A gimbal carries a motor in its lower end and only light sensors in its upper end. It has no brake, so it must not swing when the power is off. The upper end needs about 1.7 kg with its centre near 250 mm from the gimbal's axis. The room is a round bore of 130 mm, closed by a flat 3 mm steel arm that can carry the weight from two 4.5 mm holes, 40 mm to either side of the centre. From the arm's underside, 32 mm down, lie two read heads whose plugs and cables come up 46.3 mm from the centre, square to the line of holes. A slip ring 24 mm across rises through the middle; its case turns with the inner frame, and its fixed wires leave above the arm. One screw tip pokes 1.5 mm through the arm, at 51.9 mm left and 8 mm toward one plug. The gimbal tumbles at up to 250 deg/s. Thirty a year.

The room is round and shallow, so the weight is a steel ring turned from tube. At 129.8 mm outside, 52 mm inside and 22 mm thick, less its holes, it weighs 1.75 kg. Aluminium would need nearly three times the height, which isn't there.

The outside clears the 130 mm bore by 0.1 mm a side. The 52 mm hole leaves 14 mm round the slip ring's turning case, and no wire may run in that gap. Two 25 mm holes let the read heads' plugs and cables through, and a 5 mm blind hole, 3 mm deep, takes the screw's tip so that the ring lies flat on the arm.

Two M4 threads, 9 mm deep, hold it from above. Upright at rest it hangs on them with 1.75 × 9.81 = 17 N, little for two screws. Upside down at full rate it presses on the arm with 1.75 × (9.81 + 4.8) = 26 N. The holes are drilled in a jig, and the ring is blackened.

The part in FreeCAD (millimetres):

```python
"""Counterweight. Lies in the upper boss and balances the motor in the lower one, so that the gimbal, which has no brake, doesn't swing."""

import math
import FreeCAD as App
import Part
from FreeCAD import Vector

LEAD_IN = 0.6
DRILL_POINT = 140
WEIGHT_BORE, WEIGHT_T, WEIGHT_PLAY, WEIGHT_WAY, WEIGHT_SCREWS = 52, 22, 0.2, 25, [(-40, 0), (40, 0)]
HEAD = (30, 16, 22)
HEAD_GAP = 0.8
SIGNAL_PLUG = (28, 7)
PLUG_RIM = 1
JACK_L = 16
JACK_EAR = 8
INNER_MOTOR_D = 130
INNER_ENCODER_D = 75       # ring's diameter
INNER_JACK = (57, 150)     # radius, angle
M4, M4_PITCH, M4_DEPTH = 4, 0.7, 9

DOWN = Vector(0, 0, -1)


def drilled(x, y, d, depth):
    """A blind hole from the top face, with the drill's point."""
    r = d / 2
    hole = Part.makeCylinder(r, depth, Vector(x, y, 0), DOWN)
    tip = Part.makeCone(r, 0, r / math.tan(math.radians(DRILL_POINT / 2)), Vector(x, y, -depth), DOWN)
    return hole.fuse(tip)


def jack_ear():
    """Where a socket's screw stands; the socket lies on XY with its mouth toward X."""
    return Vector(-JACK_L / 2, SIGNAL_PLUG[0] / 2 + PLUG_RIM + JACK_EAR / 2, 0)


part = Part.makeCylinder((INNER_MOTOR_D - WEIGHT_PLAY) / 2, WEIGHT_T, Vector(0, 0, -WEIGHT_T))
part = part.cut(Part.makeCylinder(WEIGHT_BORE / 2, WEIGHT_T + 2, Vector(0, 0, -WEIGHT_T - 1)))
part = part.makeChamfer(LEAD_IN, [e for e in part.Edges if isinstance(e.Curve, Part.Circle)])

# arm
for x, y in WEIGHT_SCREWS:
    part = part.cut(Part.makeCylinder(M4 / 2, M4_DEPTH, Vector(x, y, 0), DOWN))
    part = part.cut(drilled(x, y, M4 - M4_PITCH, M4_DEPTH + 3 * M4_PITCH))

# read heads' plugs
head_r = INNER_ENCODER_D / 2 + HEAD_GAP + HEAD[1] / 2
for y in (head_r, -head_r):
    part = part.cut(Part.makeCylinder(WEIGHT_WAY / 2, WEIGHT_T + 2, Vector(0, y, -WEIGHT_T - 1)))

# tip of the socket's screw
jack_r, jack_angle = INNER_JACK
ear = App.Rotation(Vector(0, 0, 1), jack_angle).multVec(Vector(jack_r, 0, 0) + jack_ear())
part = part.cut(drilled(ear.x, ear.y, 5, 3))

result = part.removeSplitter()
Part.show(result)
```
